This piece joins a BT30 spindle to a clamped cutter. Positions are z from the gauge line, in mm, positive toward the cutter.

- Spindle: 7:24 taper, 31.75 across at 0, small end at -48.4. Flange 46 across, z 2 to 22; 60 degree groove centred at 13.6, 8 wide, root 38. Two opposite keys, 15.9 wide, reach in to 16.3 from the axis and forward to z 10.
- Pull stud in the small end: 12.5 pilot, M12 thread 7 to 20 deep.
- ER40 collet: 8 degrees a side, 40 across at 66.5; its rear end moves from 35.2 to 31.6.
- Nut: M50 x 1.5, its rear reaching back to 49.3.
- Stop screw: M20 x 2, head 12 long, rear face set from -3.8 to 11.2, turned by an 8 mm key from behind. It must never prop the collet.
- Loads: 24 kN nut thrust, 6 kN drawbar pull, 1.5 kN sideways at 81.2.
- Wear from daily tool changes; 2,000 a year.

The taper and socket must stay true under wear, while the threads must stay tough. I turn the body from 20MnCr5 bar, carburise it 0.8 mm deep to 58 HRC with the threads stopped off, and grind the fitting faces.

The nose is 50 across and ends at 66.5. Its thread is 19 long and starts at 47.5, so the tight nut's rear stays on it. Between thread root and socket mouth the ring carries at most 24,000 / 565 = 42 MPa along its axis. The collet's wedge loads it more: without friction it presses outward with 24,000 / tan 8° = 171 kN, or 50 MPa over the 3,400 mm² that the collet covers when least closed, its rear end at 35.2. At the mouth that makes a hoop stress of 50 x (48.2² + 40²) / (48.2² - 40²) = 270 MPa, a little over half of the 500 MPa that the hardened steel's core bears at least before it yields. Behind the cone, a 30 mm bore 2.9 long lets the grinding wheel run out.

The stop screw's thread ends at 18.5 and opens to 21 mm. The screw comes free there with its head's front at 30.5, still 1.1 short of the closed collet. The 10.2 hole through the rear passes the 8 mm key, 9.2 over its corners.

The drive slots are 16.2 wide, with round ends as the end mill leaves them. They stop at z 20, inside the flange.

The part in CadQuery (millimetres):

```python
"""Body."""

from math import radians, tan
import cadquery as cq

EDGE, ROOT_R = 0.5, 0.8  # broken edges and inside radii
GAUGE_D, TAPER_L, TAPER_SLOPE, TAIL_EDGE = 31.75, 48.4, 7 / 24 / 2, 0.8
FLANGE_D, FLANGE_BACK, FLANGE_FRONT = 46, 2, 22
VEE_Z, VEE_MOUTH, VEE_ROOT_D, VEE_SLOPE = 13.6, 8, 38, tan(radians(30))
DRIVE_W, DRIVE_FLOOR, DRIVE_END, DRIVE_R = 16.2, 16.2, 20, 0.5  # the middle of 16.1 H12 and of 16.3 0/-0.2
DRIVE_BEVEL_SIDE, DRIVE_BEVEL_END = 20.8, 22.2  # heights over the axis at which the slot's 45 degree bevels begin
TAIL_D = GAUGE_D - 2 * TAPER_L * TAPER_SLOPE
VEE_ROOT_W = VEE_MOUTH - (FLANGE_D - VEE_ROOT_D) * VEE_SLOPE
DRIVE_CENTRE = DRIVE_END - DRIVE_W / 2
PILOT_D, PILOT_DEPTH, THROUGH_D = 12.5, 7, 10.2
STUD_THREAD = 12
STUD_TAP_DEPTH = 26
NECK_D, NECK_END = 42, 25.5
NOSE_D = 50
NOSE_END, NOSE_EDGE = 66.5, 1
NOSE_START = NECK_END + (NOSE_D - NECK_D) / 2
SOCKET_D, SOCKET_SLOPE, SOCKET_DEPTH = 40, tan(radians(8)), 38.5
RUNOUT_D, MOUTH_EDGE = 30, 0.3
SOCKET_END = NOSE_END - (SOCKET_D - RUNOUT_D) / 2 / SOCKET_SLOPE
SOCKET_FLOOR = NOSE_END - SOCKET_DEPTH
STOP_D = 20
STOP_PITCH = 2
STOP_CLEAR_D, STOP_TAP_START, STOP_TAP_END, STOP_DRILL_END, DRILL_SLOPE = 21, 19, -6, -10, tan(radians(20))
STOP_CORE_D = STOP_D - STOP_PITCH


def section(*points):
    """Half of an axial section, from its (diameter, z) corners."""
    return cq.Sketch().polygon([(d / 2, z) for d, z in points + points[:1]])


def corner(d, z):
    """Selects the vertex of a section at this (diameter, z)."""
    return cq.selectors.NearestToPointSelector((d / 2, z, 0))


outside = (
    section((0, -TAPER_L), (TAIL_D, -TAPER_L), (GAUGE_D, 0), (GAUGE_D, FLANGE_BACK), (FLANGE_D, FLANGE_BACK),
            (FLANGE_D, VEE_Z - VEE_MOUTH / 2), (VEE_ROOT_D, VEE_Z - VEE_ROOT_W / 2),
            (VEE_ROOT_D, VEE_Z + VEE_ROOT_W / 2), (FLANGE_D, VEE_Z + VEE_MOUTH / 2),
            (FLANGE_D, FLANGE_FRONT), (NECK_D, FLANGE_FRONT), (NECK_D, NECK_END),
            (NOSE_D, NOSE_START), (NOSE_D, NOSE_END), (0, NOSE_END))
    .vertices(corner(TAIL_D, -TAPER_L)).chamfer(TAIL_EDGE).reset()
    .vertices(corner(FLANGE_D, FLANGE_BACK) + corner(FLANGE_D, FLANGE_FRONT)).chamfer(EDGE).reset()
    .vertices(corner(NOSE_D, NOSE_END)).chamfer(NOSE_EDGE).reset()
    .vertices(corner(GAUGE_D, FLANGE_BACK) + corner(NECK_D, FLANGE_FRONT)).fillet(ROOT_R).reset()
)
body = cq.Workplane("XZ").placeSketch(outside).revolve(360, (0, 0, 0), (0, 1, 0))

# Stud seat, through hole, stop screw's thread and collet socket
inside = (
    section((0, -TAPER_L), (PILOT_D + 2 * EDGE, -TAPER_L), (PILOT_D, EDGE - TAPER_L), (PILOT_D, PILOT_DEPTH - TAPER_L),
            (STUD_THREAD, PILOT_DEPTH - TAPER_L), (STUD_THREAD, STUD_TAP_DEPTH - TAPER_L), (THROUGH_D, STUD_TAP_DEPTH - TAPER_L),
            (THROUGH_D, STOP_DRILL_END - (STOP_CORE_D - THROUGH_D) / 2 * DRILL_SLOPE), (STOP_CORE_D, STOP_DRILL_END),
            (STOP_CORE_D, STOP_TAP_END), (STOP_D, STOP_TAP_END), (STOP_D, STOP_TAP_START - EDGE), (STOP_CLEAR_D, STOP_TAP_START),
            (STOP_CLEAR_D, SOCKET_FLOOR), (RUNOUT_D, SOCKET_FLOOR), (RUNOUT_D, SOCKET_END),
            (SOCKET_D - 2 * MOUTH_EDGE * SOCKET_SLOPE, NOSE_END - MOUTH_EDGE), (SOCKET_D + 2 * MOUTH_EDGE, NOSE_END), (0, NOSE_END))
    .vertices(corner(STOP_CLEAR_D, SOCKET_FLOOR)).chamfer(EDGE).reset()
    .vertices(corner(RUNOUT_D, SOCKET_FLOOR)).fillet(ROOT_R).reset()
)
body = body.cut(cq.Workplane("XZ").placeSketch(inside).revolve(360, (0, 0, 0), (0, 1, 0)))

# Two drive slots, bevelled along their sides and round their ends
slot = (
    cq.Workplane("XZ").workplane(offset=DRIVE_FLOOR)
    .slot2D(2 * DRIVE_END, DRIVE_W, 90)
    .extrude(FLANGE_D / 2)
    .faces(">Y").edges().fillet(DRIVE_R)
)
side_bevel = (
    cq.Workplane("XZ").workplane(offset=DRIVE_BEVEL_SIDE - 1)
    .rect(DRIVE_W - 2, 2 * DRIVE_CENTRE)
    .extrude(3, taper=-45)
)
end_bevel = cq.Workplane(obj=cq.Solid.makeCone(
    DRIVE_W / 2 - 1, DRIVE_W / 2 + 1, 2,
    cq.Vector(0, 1 - DRIVE_BEVEL_END, DRIVE_CENTRE), cq.Vector(0, -1, 0)))
for angle in (0, 180):
    for tool in (slot, side_bevel, end_bevel):
        body = body.cut(tool.rotate((0, 0, 0), (0, 0, 1), angle))

result = body
```
